- Job: upper board of a telescope cart's deck. It stiffens the 12 mm board under it (890 mm wide) and carries turntable, post and monitor.
- Datum: turntable axis; x runs rearward.
- Six M8 deck screws at x = -242.5, 242.5 and 620, y = ±372; nothing may stand proud there.
- Six turntable feet, 50 mm across, M8, on a 280 mm radius, every 60° from 30°. The two at x = 0 have no frame tube below.
- Post flange, 140 mm across, at (620, 0): four M6 at ±43.
- Monitor: M5 at x = 493 and 583, y = -312 and -182.
- Socket plate below: 4.2 mm tapping screws at x = -155, -50 and 55, y = 385, entering 5 mm.
- Cables, 30 mm ways: (0, 0) and (500, -50).
- Steering post's rear face at x = -483.
- Load: about 850 N on the feet. Outdoors, dew.
- One a year.

The feet at x = 0 stand on wood alone, so this board adds its full thickness there: 12 mm exterior plywood makes 24 mm with the board below. Plywood is light, takes wood screws and is routed straight from the drawing, which suits a single piece. Paint keeps the dew out.

The outline is 1,180 × 800 mm. Its front edge at x = -480 clears the steering post by 3 mm. Its rear edge at x = 700 lies 10 mm behind the post flange, so the flange stands wholly on the panel. At 400 mm half width, the centres of the socket plate's screws lie 15 mm from the edge.

The six deck screws get 90° countersinks, 4.5 mm deep, so their heads lie flush. All other bolts have plain clearance holes, and the wood screws 3 mm pilots. The corners are rounded to 6 mm.

The model, in FreeCAD:

```python
"""Deck panel."""

from math import cos, radians, sin

import FreeCAD as App
import Part
from FreeCAD import Vector

SIDES = (-1, 1)
CLEAR = {3: 3.4, 4: 4.5, 5: 5.5, 6: 6.6, 8: 9, 12: 12.5}
SINK = 2.24  # ISO 10642 head, in screw diameters
WOOD_PILOT = 3
DECK_T = 12
PANEL_W, PANEL_FRONT, PANEL_REAR = 800, -480, 700
DECK_SCREW_Y, DECK_CABLE_D = 372, 30
FOOT_R = 280
ROLLER_ANGLES = range(30, 360, 60)  # a turntable foot at each
POST_X = 620
FLANGE_BOLT = 43
MONITOR_AT = (538, -352)
MONITOR_SCREWS = [(s * 45, y) for y in (40, 170) for s in SIDES]
MONITOR_CABLE = (500, -50)
SOCKETS_AT = (-50, 420)
SOCKETS_SCREWS = [(x, -35) for x in (-105, 0, 105)]


def polar(radius, angle):
    return radius * cos(radians(angle)), radius * sin(radians(angle))


FEET = [polar(FOOT_R, a) for a in ROLLER_ANGLES]
BEARER_X = (-FEET[0][0], FEET[0][0], POST_X)
DECK_SCREWS = [(x, s * DECK_SCREW_Y) for x in BEARER_X for s in SIDES]
POST_BOLTS = [(POST_X + sx * FLANGE_BOLT, sy * FLANGE_BOLT) for sx in SIDES for sy in SIDES]
MONITOR_BOLTS = [(MONITOR_AT[0] + x, MONITOR_AT[1] + y) for x, y in MONITOR_SCREWS]
SOCKETS_PILOTS = [(SOCKETS_AT[0] + x, SOCKETS_AT[1] + y) for x, y in SOCKETS_SCREWS]


def holes(points, d):
    """Through holes along z."""
    return [Part.makeCylinder(d / 2, DECK_T + 2, Vector(x, y, -1)) for x, y in points]


def countersinks(points, screw, z):
    r = SINK * screw / 2
    # 90 degree heads: as deep as their radius
    return [Part.makeCone(r, 0, r, Vector(x, y, z), Vector(0, 0, -1)) for x, y in points]


def deck_board(front, rear, width):
    board = Part.makeBox(rear - front, width, DECK_T, Vector(front, -width / 2, 0))
    corners = [e for e in board.Edges if abs(e.CenterOfMass.z - DECK_T / 2) < 1e-6]
    board = board.makeFillet(6, corners)
    return board.cut(
        holes([(0, 0), MONITOR_CABLE], DECK_CABLE_D)
        + holes(DECK_SCREWS + FEET, CLEAR[8])
        + holes(POST_BOLTS, CLEAR[6])
        + holes(MONITOR_BOLTS, CLEAR[5])
        + holes(SOCKETS_PILOTS, WOOD_PILOT)
    )


panel = deck_board(PANEL_FRONT, PANEL_REAR, PANEL_W)
panel = panel.cut(countersinks(DECK_SCREWS, 8, DECK_T))

result = panel
Part.show(result)
```
